A clear film cap catches the oil if the rubber reservoir of our robot hand ever bursts. Your part keeps the cap on.

The cap's skirt is 0.3 mm thick, 70.5 mm across outside and 11 mm long. It lies over a rigid round metal edge, which backs it along its full length. The cap is vented, so it builds up no pressure; the holding force only has to resist knocks and the weight of some spilled oil.

Students take the cap off to look at the rubber. They should need only hand tools and should not have to dismantle anything else. There is free space above the reservoir. Indoor use, 15 to 30 °C, two a year.

With metal behind the film, a simple band drawn tight is enough. I print it in PLA, lying flat, so that the strands run round the hoop and carry the tension.

The band is 8 mm wide, which fits on the 11 mm skirt, and 2 mm thick, thin enough to spring open over the cap. Its inside radius is 35.22 mm, 0.04 mm under the film's, so it grips all round when closed.

Two ears, each 3.2 mm thick, stand up on either side of a 9.6 mm gap. An M3 × 20 screw crosses them 43 mm from the centre, clear of the band. Ears and gap take up 16 mm, which leaves room for a nut. Fillets of 4 mm where the ears meet the band spread the bending there. The ears run on to 57 mm from the centre.

The part in CadQuery (millimetres):

```python
"""Cover clip."""

import cadquery as cq

RESERVOIR_D = 70
FILM_T = 0.3
FILM_GRIP = 0.04
CLIP_T, CLIP_W, CLIP_GAP, EAR_T, EAR_TOP, EAR_SCREW = 2, 8, 9.6, 3.2, 57, 43
CLEAR = {2: 2.4, 2.5: 2.9, 3: 3.4, 4: 4.5, 5: 5.5}

inner = RESERVOIR_D / 2 + FILM_T - 2 * FILM_GRIP  # as the screw draws it onto the film
ears = cq.Workplane("XY").center(0, EAR_TOP / 2).rect(CLIP_GAP + 2 * EAR_T, EAR_TOP).extrude(CLIP_W)
bore = cq.Workplane("XY").circle(inner).extrude(CLIP_W)
gap = cq.Workplane("XY").center(0, EAR_TOP / 2).rect(CLIP_GAP, EAR_TOP).extrude(CLIP_W)
screw = (
    cq.Workplane("YZ")
    .center(EAR_SCREW, CLIP_W / 2)
    .circle(CLEAR[3] / 2)
    .extrude(CLIP_GAP, both=True)
)

clip = (
    cq.Workplane("XY")
    .circle(inner + CLIP_T)
    .extrude(CLIP_W)
    .union(ears)
    .edges("|Z")
    .edges(cq.selectors.BoxSelector((-CLIP_GAP, inner - 1, -1), (CLIP_GAP, EAR_TOP - 1, CLIP_W + 1)))
    .fillet(4)
    .cut(bore)
    .cut(gap)
    .cut(screw)
)

result = clip
```
